- This gear takes the drive from a servo motor to the wheel that turns a painting robot's base joint.
- Datum: the motor's mounting face, measured outward along its shaft.
- Shaft: 22 mm, with a 6 mm key. Its shoulder is at 6.5 mm and its end at 55 mm, with an M6 thread in the end.
- Wheel: module 2, 72 teeth, 20° pressure angle. Its teeth lie from 60 to 76 mm, and its axis is 96 mm from the shaft's.
- Room round the shaft: 64 mm across, to 81 mm from the face.
- Torque 5 N m continuous and 12.6 N m peak, at up to 3,100 rpm, reversing constantly.
- The robot's accuracy depends on this mesh: at most 0.1 mm of play between the teeth.
- Runs in grease.
- 1,000 a year.

A 96 mm centre distance with a 72-tooth, module 2 wheel leaves 24 teeth for the pinion.

The wheel starts 5 mm beyond the shaft's end, so the teeth sit on a long hub. The pinion is 71.5 mm long and runs from the shaft's shoulder to 78 mm. Its teeth are 20 mm wide and overlap the wheel by 2 mm at each side. The hub is 40 mm across, under the 43 mm root diameter, so the hob runs out freely.

A 29 mm counterbore, 10 mm deep, takes an end washer. Its screw draws the pinion against the shoulder, so reversing can't shift it along the shaft. The key carries the torque.

Peak tooth force is 12.6 / 0.024 = 525 N, about 50 MPa of root bending. Wear matters more than strength, so the part is 16MnCr5, hobbed and case hardened, with flanks and bore ground afterwards. The teeth are ground 0.04 mm thin. With the same on the wheel, play is 0.08 mm.

CAD program (CadQuery, mm):

```python
"""J1 pinion. Z = 0 is its toothed end, 78 mm from the motor's mounting face, and Z runs back toward the motor."""

from math import acos, cos, degrees, pi, radians, sin, tan
import cadquery as cq


def polar(r, angle):
    return r * cos(radians(angle)), r * sin(radians(angle))


PILOT_H, SHAFT, KEY = 6, 22, 6  # AC servo motor 2 kW
SHAFT_SHOULDER = 0.5  # stands out of the pilot
KEY_OUT = 2.8  # DIN 6885: depth of the hub's keyway
MODULE = 2
PINION_TEETH = 24
WHEEL_Z = 220
WHEEL_W = 16
J1_MOTOR_Z = 296
PRESSURE_ANGLE, BACKLASH = radians(20), 0.04
PINION_Z, PINION_W, PINION_HUB = WHEEL_Z - 2, WHEEL_W + 4, 40
PINION_L = J1_MOTOR_Z - PILOT_H - SHAFT_SHOULDER - PINION_Z  # the end screw draws it against the shaft's shoulder
END_WASHER, END_SEAT = (6.6, 28, 3), 10
EDGE = 0.5  # chamfer on turned edges


def half_tooth(teeth, module, r):
    """Half the angle that an involute tooth spans at the radius r."""
    involute = lambda a: tan(a) - a
    base = module * teeth / 2 * cos(PRESSURE_ANGLE)
    return degrees((pi * module / 2 - BACKLASH) / (module * teeth) + involute(PRESSURE_ANGLE) - involute(acos(min(base / r, 1))))


def gear_outline(sketch, teeth):
    """Draws the closed outline of a gear whose root lies inside its base circle."""
    pitch = MODULE * teeth / 2
    root, tip = pitch - 1.25 * MODULE, pitch + MODULE
    foot = pitch * cos(PRESSURE_ANGLE)
    middle, step = (foot + tip) / 2, 360 / teeth

    def flank(r, hand, k):
        return polar(r, k * step + hand * half_tooth(teeth, MODULE, r))

    sketch = sketch.moveTo(*flank(root, -1, 0))
    for k in range(teeth):
        sketch = (
            sketch.lineTo(*flank(foot, -1, k))
            .threePointArc(flank(middle, -1, k), flank(tip, -1, k))
            .threePointArc(polar(tip, k * step), flank(tip, 1, k))
            .threePointArc(flank(middle, 1, k), flank(foot, 1, k))
            .lineTo(*flank(root, 1, k))
            .threePointArc(polar(root, (k + 0.5) * step), flank(root, -1, k + 1))
        )
    return sketch.close()


tip_r = MODULE * (PINION_TEETH + 2) / 2
hub_r = PINION_HUB / 2
seat_r = (END_WASHER[1] + 1) / 2
bore_r = SHAFT / 2

# A turned blank: its outside, then its bore
blank = (
    cq.Workplane("XZ")
    .polyline([
        (tip_r - EDGE, 0),
        (tip_r, EDGE),
        (tip_r, PINION_W - EDGE),
        (tip_r - EDGE, PINION_W),
        (hub_r, PINION_W),
        (hub_r, PINION_L - EDGE),
        (hub_r - EDGE, PINION_L),
        (bore_r + EDGE, PINION_L),
        (bore_r, PINION_L - EDGE),
        (bore_r, END_SEAT + EDGE),
        (bore_r + EDGE, END_SEAT),
        (seat_r, END_SEAT),
        (seat_r, EDGE),
        (seat_r + EDGE, 0),
    ])
    .close()
    .revolve(360, (0, 0, 0), (0, 1, 0))
)

# On the +X side of the hub's bore
keyway = cq.Workplane("XY").box(bore_r + KEY_OUT, KEY, PINION_L, centered=(False, True, False))

tooth_gaps = gear_outline(cq.Workplane("XY").circle(MODULE * PINION_TEETH), PINION_TEETH).extrude(PINION_W)

result = blank.cut(keyway).cut(tooth_gaps)
```
